A coil of 18 turns, 1.33 mm over the enamel, is wound round a steel motor tooth, and this piece keeps it off the steel at the tooth's end and holds it in shape. Take the stack's end face and the motor axis as datum. The stem is 7.2 mm wide and meets the yoke at 38.5 mm radius; a 1.6 mm hole lies at 40.2 mm. Paper liners 0.25 mm thick lie on both flanks of the stem and stand 2 mm out of the stack. The coil has layers of 7, 6 and 5 turns, fullest at the yoke, 3.65 mm thick in all, and a circuit board must rest 10 mm above the stack. Stay inside the tooth's 30° sector and outside 27 mm radius. The winding runs at about 110 °C and is potted later; the piece must be flame-retardant. We use 144,000 a year.

At 144,000 a year this is an injection moulding, in glass-filled PBT of V0 grade for the heat and the wire's pull. It parts on the face that lies on the stack.

A crown 3 mm high carries the turns. It is as wide as the stem between the liners, and 7.7 mm wide from 2 mm up, where they end. Its top corners have a 1 mm radius that starts at the same height. The wire should bend over plastic and never over a paper edge. With a crown 7.2 mm wide all the way up, the liners would stand 0.25 mm proud of it on each side, and the wire would bend over their ends first; the wider top covers the paper. The mould's lower half reaches up 2 mm beside the crown to form the two ledges.

Two cheeks stand 9.7 mm apart, enough for seven turns of 1.33 mm. The outer one is 10 mm high, which holds the full 6.65 mm of crown and coil and gives the board its seat. It is 19 mm wide, inside the 20.6 mm that the sector leaves there. The inner one needs only 6 mm, because a single layer reaches it. Behind the outer cheek a small foot carries a tapered peg, 1.54 mm at its root, which drops into the 1.6 mm hole.

The model, in CadQuery:

```python
"""Tooth insulator."""

import math
import cadquery as cq

TOOTH_HALF = 3.6
YOKE_AT = 38.5
STACK_PIN, STACK_PIN_AT = 1.6, 40.2  # the hole that the sheets are stacked by, and that takes the insulator's peg
LINER, LINER_PROUD = 0.25, 2
CROWN, INNER_CHEEK, OUTER_CHEEK = 3, (1.2, 6, 3.4), (1.4, 10, 9.5)  # cheeks: thick, high, half width
POT_R = 27.6

COIL_HALF, CROWN_BEND = TOOTH_HALF + LINER, CROWN - LINER_PROUD


def make_tooth_insulator():
    """Sits on the end of a stack at z = 0, between the liners: a crown for the coil, which widens to cover their ends, two cheeks, and a foot with a peg."""
    flat_half = COIL_HALF - CROWN_BEND
    bend = CROWN_BEND * math.sqrt(0.5)
    part = (
        cq.Workplane("YZ", origin=(POT_R + 0.5, 0, 0))
        .moveTo(-TOOTH_HALF, 0)
        .lineTo(TOOTH_HALF, 0)
        .lineTo(TOOTH_HALF, LINER_PROUD)
        .lineTo(COIL_HALF, LINER_PROUD)
        .threePointArc((flat_half + bend, LINER_PROUD + bend), (flat_half, CROWN))
        .lineTo(-flat_half, CROWN)
        .threePointArc((-flat_half - bend, LINER_PROUD + bend), (-COIL_HALF, LINER_PROUD))
        .lineTo(-TOOTH_HALF, LINER_PROUD)
        .close()
        .extrude(YOKE_AT - POT_R)
    )
    for x, (thick, high, half) in ((POT_R, INNER_CHEEK), (YOKE_AT, OUTER_CHEEK)):
        cheek = cq.Workplane("XY").center(x + thick / 2, 0).rect(thick, 2 * half).extrude(high, taper=0.8)
        part = part.union(cheek)
    foot = cq.Workplane("XY", origin=(STACK_PIN_AT, 0, 0)).box(
        STACK_PIN + 0.8, 2 * TOOTH_HALF - 1, 1.2, centered=(True, True, False)
    )
    peg = cq.Solid.makeCone(STACK_PIN / 2 - 0.12, STACK_PIN / 2 - 0.03, 2, pnt=cq.Vector(STACK_PIN_AT, 0, -2))
    return part.union(foot).union(cq.Workplane(obj=peg))


result = make_tooth_insulator()
```
